The highest part of a sweeper robot is a cap that shades its lidar and sheds rain from it. It is bonded to the lidar's flat, round top, 70 mm in diameter; taking that face as datum, the cap may rise 35 mm, and it must not cut the beams, which leave the axis 34 mm below the face at up to 15° above level. It meets sun, rain and branches, and the yearly need is 200.

Shade calls for a wide brim, and the beams limit it. I make the cap 136 mm across, which overhangs the lidar by 33 mm all round. At that radius the highest beam has risen 68 × tan 15° = 18 mm, so it passes 16 mm below the brim.

The cap is 28 mm high. A large radius round the top and a slight crown let water run off and branches slide over.

It is a closed hollow body with 2.5 mm walls, which keeps weight off the lidar. The floor has a 50 mm opening. It lets the unfused powder out and leaves a ring 10 mm wide for the adhesive on the lidar's top.

A moulding core as wide as the cavity could not come out through that opening, so a moulded cap would need two pieces. At 200 a year I print it in one piece from PA12 and paint it against sunlight.

CAD program (FreeCAD, mm):

```python
"""Lidar cap."""

import math
import FreeCAD as App
import Part
from FreeCAD import Vector

LIDAR_TOP = 1260
LIDAR_GAP = 4
PRINT_WALL = 2.5
Z = Vector(0, 0, 1)


def outline(*corners):
    """A face in the XZ plane through corners (u, v) or (u, v, radius)."""
    points = [Vector(c[0], 0, c[1]) for c in corners]
    runs = []
    for k, c in enumerate(corners):
        p = points[k]
        if len(c) == 2:
            runs.append((p, p, None))
        else:
            a = (points[k - 1] - p).normalize()
            b = (points[(k + 1) % len(points)] - p).normalize()
            half = a.getAngle(b) / 2
            reach = c[2] / math.tan(half)
            start, end = p + a * reach, p + b * reach
            middle = p + (a + b).normalize() * (c[2] / math.sin(half) - c[2])
            runs.append((start, end, Part.Arc(start, middle, end).toShape()))
    edges = []
    for run, following in zip(runs, runs[1:] + runs[:1]):
        if run[2]:
            edges.append(run[2])
        edges.append(Part.makeLine(run[1], following[0]))
    return Part.Face(Part.Wire(edges))


def turned(*profile):
    """A round piece about z, from corners (radius, z)."""
    return outline(*profile).revolve(Vector(0, 0, 0), Z, 360)


PLINTH_TOP = 1160
LIDAR_Z = (PLINTH_TOP + LIDAR_GAP, 1232)


def lidar_cap_body(less):
    height = LIDAR_TOP - LIDAR_Z[1] - less
    return turned((0, less), (68 - less, less, 1), (68 - less, height - 3, 20 - less), (25, height, 100), (0, height))


body = lidar_cap_body(0)
less = [lidar_cap_body(PRINT_WALL), Part.makeCylinder(50 / 2, PRINT_WALL)]

result = body.cut(less).removeSplitter()
Part.show(result)
```
